A wafer robot's column needs a wall for its connections, fitted from the side after the column's two end plates are in place, 644 mm apart. Each plate offers two M4 threads 107 mm from the column's axis, ±41 across. The wall carries two round connectors side by side, with bodies of 34.9 and 31.7 mm, flanges 39.7 and 36.5 mm square, and M3 screws on squares of 31.8 and 29.4 mm. It also carries a 40 mm fan that blows out near the floor, an M12 vacuum fitting, and two valves and two pressure switches with M3 threads 18 mm apart. A cable guide's back lies 126 mm from the axis, with M4 threads 287 mm above the lower plate, 26 and 16.5 mm to one side of centre. A skin of 146 mm inside radius surrounds it, with a window for connectors, fan and vacuum fitting, whose supply tube comes from outside. Build 150 a year.

One bent sheet can be both wall and feet. I laser it from 3 mm stainless 304, which needs no coating round its many holes, and bend a foot and a head inward, where the M4 screws go in from inside the column.

The cable guide fixes the wall's inner face at 126 mm. At 96 mm wide its outer corners then lie 138 mm from the axis, inside the skin. That width also takes the two connectors on centres 46 mm apart, with 8 mm between their flanges.

Connectors sit lowest, the fan just above them, then the vacuum fitting, valves and switches, in their order along the suction line. Connector and fan screws are tapped in the sheet, six pitches of M3. The height over the bends is 643.5 ±0.4 mm, and this is the size to hold at the brake. With the gap's full 644 mm as its nominal height, a sheet folded only 0.1 mm over size will not go in between the plates. Slotted shims at the head's screws fill the 0.1 to 0.9 mm that is left. Drawn up by the screws alone, 0.9 mm would bow the wall inward by 2 mm or more, and the lift's moving cable guide passes its edge with only 3 mm to spare.

The part in CadQuery (millimetres):

```python
"""Panel."""

import cadquery as cq


def both(*points):
    return [(x, side * y) for x, y in points for side in (1, -1)]


CLEAR = {2.5: 2.9, 3: 3.4, 4: 4.5, 5: 5.5, 6: 6.6, 8: 9}
UPRIGHT_H = 644
PANEL_H = UPRIGHT_H - 0.5  # held to 0.4 either way, so that it always goes in; slotted shims at the head's screws fill the gap
SHEET_T, BEND_R = 3, 3
PANEL_W = 96
FOOT_L = 34
PANEL_FOOT = both((-19, 41))
MOTOR_SOCKET = dict(at=(-23, 32), d=34.9, flange=39.7, screws=both((-15.9, 15.9), (15.9, 15.9)))  # MIL-DTL-26482, shell 22
SIGNAL_SOCKET = dict(at=(23, 32), d=31.7, flange=36.5, screws=both((-14.7, 14.7), (14.7, 14.7)))  # MIL-DTL-26482, shell 20
FAN_AT, FAN_SCREWS, INLET_AT = (22, 73), both((-16, 16), (16, 16)), (-13, 95)
VALVES, SWITCHES, BODY_SCREWS = [(-20, 150), (-6, 150)], [(-20, 205), (-6, 205)], [(0, -9), (0, 9)]
GUIDE_T = 16
GUIDE_Z = 279
FIXED_Y = -32


def drill(points, d, depth, on="XY"):
    """Tools for plain holes from the named plane."""
    return cq.Workplane(on).pushPoints(points).circle(d / 2).extrude(depth)


def shifted(points, by):
    return [(x + by[0], y + by[1]) for x, y in points]


def angle_sheet(width, height):
    """A wall whose inner face is x = 0, on a foot that is bent inward; a head is bent the same way."""
    tip = SHEET_T - FOOT_L
    inside = (
        cq.Workplane("XY", origin=(tip, 0, SHEET_T))
        .box(-tip, width, height - 2 * SHEET_T, centered=(False, True, False))
        .edges("|Y and >X")
        .fillet(BEND_R)
    )
    return (
        cq.Workplane("XY", origin=(tip, 0, 0))
        .box(FOOT_L, width, height, centered=(False, True, False))
        .edges("|Y and >X")
        .fillet(BEND_R + SHEET_T)
        .cut(inside)
        .edges("|Z and <X")
        .fillet(3)
    )


PANEL_GUIDE_SCREWS = [(y + FIXED_Y, GUIDE_Z + GUIDE_T / 2) for y in (6, 15.5)]
SOCKET_HOLES = [p for shell in (MOTOR_SOCKET, SIGNAL_SOCKET) for p in shifted(shell["screws"], shell["at"])]
VALVE_HOLES = [p for at in VALVES + SWITCHES for p in shifted(BODY_SCREWS, at)]

panel = angle_sheet(PANEL_W, PANEL_H).cut(drill(PANEL_FOOT, CLEAR[4], UPRIGHT_H))
for shell in (MOTOR_SOCKET, SIGNAL_SOCKET):
    panel = panel.cut(drill([shell["at"]], shell["d"] + 0.4, SHEET_T, "YZ"))
panel = (
    panel.cut(drill([FAN_AT], 36, SHEET_T, "YZ"))
    .cut(drill(SOCKET_HOLES + shifted(FAN_SCREWS, FAN_AT), 3, SHEET_T, "YZ"))
    .cut(drill([INLET_AT], 12.4, SHEET_T, "YZ"))
    .cut(drill(VALVE_HOLES, CLEAR[3], SHEET_T, "YZ"))
    .cut(drill(PANEL_GUIDE_SCREWS, CLEAR[4], SHEET_T, "YZ"))
)

result = panel
```
